A robot's roll axis must have no play, so its last gear wheel is split. Please design the loose rear half. Datum: the joint face between the halves, on the wheel's axis.

The front half has 98 teeth of module 1.5, profile shift -0.4, and carries a 70 mm pilot for yours. Both mesh with a hardened 12-tooth pinion at 82.5 mm centres. Four springs, 10 mm across, 25 long free and 21 fitted, 36.8 N/mm, lie across the joint on a 106 mm circle at 0, 90, 180 and 270°, half in each wheel. They push your half round against the pinion.

Four shoulder screws on the same circle at 45° hold the halves together but let yours turn. Their shoulders are 8 mm, their heads 13 mm across and 5.5 high, and the heads' undersides stand 4 mm behind the joint, or up to 4.25 mm, as the shoulders may be 0.25 mm over length. For assembly a 5 mm pin locks the halves, 65 mm out at 22.5°.

The hub of another wheel, 24 mm across and on the pinion's shaft, turns 10 mm behind the joint. That shaft has end float, which can bring the hub 0.3 mm nearer. It all runs in grease. 60 a year.

The loose half always presses on the pinion, with 4 x 147 N x 0.053 m = 31 N m, or about 420 N at the teeth. It therefore gets the same kind of hard flanks as its mate: 16MnCr5, turned, hobbed and case-hardened, with the 70 mm bore ground to run on the pilot.

It is 9.5 mm wide, and 8.5 mm at the teeth. The screw heads, sunk in 15 mm counterbores, end flush with its rear face or up to 0.25 mm proud. The web under each head is 3.8 mm thick against the 4 to 4.25 mm under the head, so the wheel has 0.2 to 0.45 mm of end float and can't be clamped fast.

Teeth of the full width would stand only 0.5 mm from the hub behind them before either moves endways. That is too small: 0.5 - 0.45 - 0.3 = -0.25 mm, so the hub could rub on the rear of the teeth. The rear face is therefore turned back by 1 mm outside a diameter of 138 mm. The hub reaches in only to 2 x (82.5 - 12) = 141 mm, so at least 1.5 - 0.45 - 0.3 = 0.75 mm stays free.

The screw holes are 9 mm round 8 mm shoulders. That gives 0.5 mm each way on the 106 mm circle, ample for taking up tenths of play. Each spring pocket is 13 x 23 mm and 5.2 mm deep: half the spring's thickness, with 2 mm of free length at the end that doesn't bear.

The part in CadQuery (millimetres):

```python
"""Lash wheel. The joint face is z = 38, on the wheel's axis, and the rear lies toward -z."""

import math
import cadquery as cq

CLEARANCE = {3: 3.4, 4: 4.5, 5: 5.5, 6: 6.6, 8: 9, 10: 11, 16: 18}
COUNTERBORE = {4: 8, 5: 10, 6: 11, 8: 15, 10: 18}
LEAD_IN = 0.5
BACKLASH = 0.05


def polar(radius, angle):
    return radius * math.cos(math.radians(angle)), radius * math.sin(math.radians(angle))


def hob(m, count, shift, start, end, tip):
    """The gaps between involute spur teeth at 20 degrees from z = start to end; one tooth lies on +x."""
    pressure = math.radians(20)
    pitch = m * count / 2
    base, root, beyond = pitch * math.cos(pressure), pitch + m * (shift - 1.25), tip / 2 + 0.1

    def involute(r):
        angle = math.acos(base / r)
        return math.tan(angle) - angle

    def half_gap(r):
        return math.degrees((m * (math.pi / 2 - 2 * shift * math.tan(pressure)) + BACKLASH) / 2 / pitch - involute(pitch) + involute(r))

    left, right = [[polar(r, 180 / count + side * half_gap(r)) for r in (root, (root + beyond) / 2, beyond)] for side in (1, -1)]
    gap = (
        cq.Workplane("XY", origin=(0, 0, start - 0.2))
        .moveTo(*left[0])
        .threePointArc(left[1], left[2])
        .lineTo(*polar(beyond + m, 180 / count))
        .lineTo(*right[2])
        .threePointArc(right[1], right[0])
        .close()
        .extrude(end - start + 0.4)
        .val()
    )
    return cq.Workplane("XY").polarArray(0, 0, 360, count).eachpoint(lambda loc: gap.moved(loc))


MODULE, TEETH, SHIFT = 1.5, 98, -0.4
START, END = 28.5, 38
TIP = round(MODULE * (TEETH + 2 + 2 * SHIFT), 2)
SHOULDER_SCREW_K = 5.5  # head height
LASH_CIRCLE, LASH_FLOAT = 106, 0.2
LASH_SEAT = START + SHOULDER_SCREW_K
LASH_PILOT = 70
LASH_RELIEF = (138, 1)  # across, deep: outside it the rear is turned back, clear of the hub on the pinion's shaft
LASH_SPRING = (5, 10, 21)
LASH_SPRING_ANGLES = (0, 90, 180, 270)
SPRING_POCKET, SETTING_PIN, SETTING_PIN_AT = (13, 23, 1.5, 5.2), 5, polar(65, 22.5)  # wide, long, corner, deep

# The turned blank, with a lead-in on each edge that stands out
bore, relief, rim = LASH_PILOT / 2, LASH_RELIEF[0] / 2, TIP / 2
step = START + LASH_RELIEF[1]
wheel = (
    cq.Workplane("XZ")
    .polyline([
        (bore + LEAD_IN, START),
        (relief - LEAD_IN, START),
        (relief, START + LEAD_IN),
        (relief, step),
        (rim - LEAD_IN, step),
        (rim, step + LEAD_IN),
        (rim, END - LEAD_IN),
        (rim - LEAD_IN, END),
        (bore + LEAD_IN, END),
        (bore, END - LEAD_IN),
        (bore, START + LEAD_IN),
    ])
    .close()
    .revolve(360, (0, 0), (0, 1))
)

# Screw holes and the setting pin's hole, from the rear
rear = cq.Workplane("XY", origin=(0, 0, START))
wheel = (
    wheel.copyWorkplane(rear)
    .polarArray(LASH_CIRCLE / 2, 45, 360, 4)
    .circle(COUNTERBORE[8] / 2)
    .cutBlind(LASH_SEAT + LASH_FLOAT - START)
    .copyWorkplane(rear)
    .polarArray(LASH_CIRCLE / 2, 45, 360, 4)
    .circle(CLEARANCE[8] / 2)
    .cutBlind(END + 1 - START)
    .copyWorkplane(rear)
    .pushPoints([SETTING_PIN_AT])
    .circle(SETTING_PIN / 2)
    .cutBlind(END + 1 - START)
)

# Each spring lies half in either wheel; its front end bears here
wide, long, corner, deep = SPRING_POCKET
pocket = (
    cq.Workplane("XY", origin=(LASH_CIRCLE / 2, -(long - LASH_SPRING[2]) / 2, END - deep))
    .box(wide, long, deep, centered=(True, True, False))
    .edges("|Z")
    .fillet(corner)
)
for angle in LASH_SPRING_ANGLES:
    wheel = wheel.cut(pocket.rotate((0, 0, 0), (0, 0, 1), angle))

result = wheel.cut(hob(MODULE, TEETH, SHIFT, START, END, TIP))
```
